Under a drone's nose, this part encloses the camera gimbal's bay and carries the 110 g gimbal, which pulls with up to 2.5 N, on four rubber dampers with 4 mm necks and 1.2 mm grooves at (±13, 44.5) and (±15, 77), their grooves starting at z = 73.5 (x from mid-plane, y forward, z up). It screws to the frame's floor, z = 21.5, at (±13, 33.4) and to shell bosses ending at z = 74.7 at (±20.5, 44), and backs a battery plug whose forward face is y = 34.6, z = 44.5 to 64.4. The gimbal sweeps 35 mm behind y = 75; the LiDAR starts at y = 79.85 within x = ±11, a bracket at y = 81 out to x = ±22, and corner cameras at y = 71 beyond x = ±19. At x = ±25 the frame's skin passes y = 48.5, 57.5 and 67.6 at z = 38, 51 and 57. Cooling air and thin cables, within 2 mm of mid-plane at y = 43.4, cross the roof; 300,000 a year.

One moulding in PC-ABS makes roof, back and sides, so the gimbal's pull goes straight to the screws. The core rises from below, and the walls lean 0.6° to release it.

The roof is 1.2 mm thick because the damper grooves are. The side walls are 1 mm and stand 25 mm from the mid-plane at the foot. The back wall at y = 37.8 stays clear of the gimbal's sweep. The side edges slope forward as they rise, just behind the frame's skin.

At the front, two tongues reach y = 80.6 to hold the front dampers. Between them the roof stops at y = 77.5, behind the LiDAR, and outside them it falls back to clear the corner cameras.

Two ribs at x = ±9.4 take the push when a battery goes home. At their top, z = 56, they are 0.9 mm thick and end 0.2 mm ahead of the plug; their draft thickens them to 1.6 mm at the floor, and leaves 0.1 mm at the plug's foot. Eight slots, 1.5 mm wide, pass the air, and a 12 x 5 mm slot passes the cables.

CAD program (CadQuery, mm):

```python
"""Bay liner."""

import math
import cadquery as cq

SIDES = (1, -1)  # right, left


def pairs(*places):
    """Each place on the right, and its twin on the left."""
    return [(side * x, *rest) for x, *rest in places for side in SIDES]


WALL = 1.2
DRAFT = 1  # degrees
CORNER_R, RIB_R = 0.6, 0.5  # inside corners between walls, and at the roots of ribs and bosses
CLEAR_D = 1.9
ROOF_SCREWS = pairs((20.5, 44))
FLOOR_Z = 21.5
BAY_HALF, BAY_BACK_Y, BAY_ROOF_Z, BAY_CORNER_R = 25, 37.8, 73.5, 7
BAY_EDGE = [(41.6, FLOOR_Z), (46.5, 38), (56, 51), (64, 57), (67.5, 72)]  # y, z
BAY_ROOF_FRONT = [(30, 66), (19, 70), (18.7, 80.6), (11.2, 80.6), (11.1, 77.5)]
LINER_SCREWS, LINER_FOOT_Y = pairs((13, 33.4)), 30.8
GIMBAL_CABLE_SLOT = (-6, 6, 41, 46)
ROOF_VENT_X = (8.4, 11, 13.6, 16.2)
ROOF_VENT_Y = (49.5, 56)
VENT_W = 1.5
DAMPERS = pairs((13, 44.5), (15, 77))
DAMPER_NECK_D = 4
SOCKET_Z = (46, 56)
PLUG_Y = (30.3, 34.6)
PLUG_RIB_X = 9.4  # two ribs on the back wall stand ahead of the battery plug, and take its push


def tan(degrees):
    return math.tan(math.radians(degrees))


def pegs(d, z0, z1, places):
    """Round bars along z, d across."""
    return cq.Workplane(origin=(0, 0, z0)).pushPoints(places).circle(d / 2).extrude(z1 - z0)


def block(x0, x1, y0, y1, z0, z1, radius):
    """A block with round upright edges."""
    return (
        cq.Workplane(origin=(x0, y0, z0))
        .box(x1 - x0, y1 - y0, z1 - z0, centered=False)
        .edges("|Z")
        .fillet(radius)
    )


def inset(points, by):
    """A closed counterclockwise outline with every side moved inward."""
    corners = [cq.Vector(*point) for point in points]
    out = []
    for k, here in enumerate(corners):
        before, after = corners[k - 1], corners[(k + 1) % len(corners)]
        a, b = (cq.Vector(-v.y, v.x).normalized() for v in (here - before, after - here))
        moved = here + (a + b) * (by / (1 + a.dot(b)))
        out.append((moved.x, moved.y))
    return out


def bay(grow):
    """The gimbal's bay, open below and in front."""
    z0, length = FLOOR_Z - 2, 130 - BAY_BACK_Y
    height = BAY_ROOF_Z + grow - z0

    def section(shrink):
        return (
            cq.Sketch()
            .rect(2 * (BAY_HALF - shrink), length - 2 * shrink)
            .vertices()
            .fillet(BAY_CORNER_R - shrink)
        )

    shrink = -min(grow, 1)
    top = section(shrink + height * tan(0.6)).moved(cq.Location(cq.Vector(0, 0, height)))
    return (
        cq.Workplane()
        .placeSketch(section(shrink), top)
        .loft(ruled=True)
        .translate((0, BAY_BACK_Y + length / 2, z0))
        .faces(">Z")
        .edges()
        .fillet(CORNER_R + grow)
    )


def behind_edge():
    """All that lies behind and over the side walls' sloping edge."""
    return (
        cq.Workplane("YZ")
        .polyline([(20, FLOOR_Z), *BAY_EDGE, (90, BAY_EDGE[-1][1]), (90, 110), (20, 110)])
        .close()
        .extrude(60, both=True)
    )


def plug_rib(x):
    """A rib on the back wall; it widens downward."""
    y0, y1 = PLUG_Y[1] + 0.2, BAY_BACK_Y + 0.3
    z0, z1 = FLOOR_Z - 1, SOCKET_Z[1]
    spread = 2 * (z1 - z0) * tan(0.55)
    return (
        cq.Workplane(origin=(x, (y0 + y1) / 2, z0))
        .rect(0.9 + spread, y1 - y0 + spread)
        .workplane(offset=z1 - z0)
        .rect(0.9, y1 - y0)
        .loft(ruled=True)
    )


def roof_front():
    """All that lies ahead of the roof's front edge."""
    points = [(-30, 95), *((-x, y) for x, y in BAY_ROOF_FRONT), *BAY_ROOF_FRONT[::-1], (30, 95)]
    return (
        cq.Workplane(origin=(0, 0, 60))
        .polyline(points)
        .close()
        .workplane(offset=20)
        .polyline(inset(points, -20 * tan(DRAFT)))
        .close()
        .loft(ruled=True)
    )


def make_bay_liner():
    liner = bay(WALL)
    for side in SIDES:
        liner = liner.union(plug_rib(side * PLUG_RIB_X))
    # the ribs' roots on the back wall
    liner = liner.edges(cq.selectors.BoxSelector((-11, 36.5, 20), (11, 37.5, 57))).fillet(RIB_R)

    for x, _ in LINER_SCREWS:
        liner = liner.union(block(x - 3, x + 3, LINER_FOOT_Y, BAY_BACK_Y, FLOOR_Z, FLOOR_Z + WALL, 1))
    liner = liner.cut(bay(0)).intersect(behind_edge()).cut(roof_front())

    liner = liner.cut(pegs(CLEAR_D, 70, 80, ROOF_SCREWS)).cut(pegs(CLEAR_D, 20, 24, LINER_SCREWS))
    liner = liner.cut(pegs(DAMPER_NECK_D, 70, 80, DAMPERS)).cut(block(*GIMBAL_CABLE_SLOT, 70, 80, 2))
    for x, in pairs(*zip(ROOF_VENT_X)):
        liner = liner.cut(block(x - VENT_W / 2, x + VENT_W / 2, *ROOF_VENT_Y, BAY_ROOF_Z - 0.1, 80, 0.6))
    return liner


result = make_bay_liner()
```
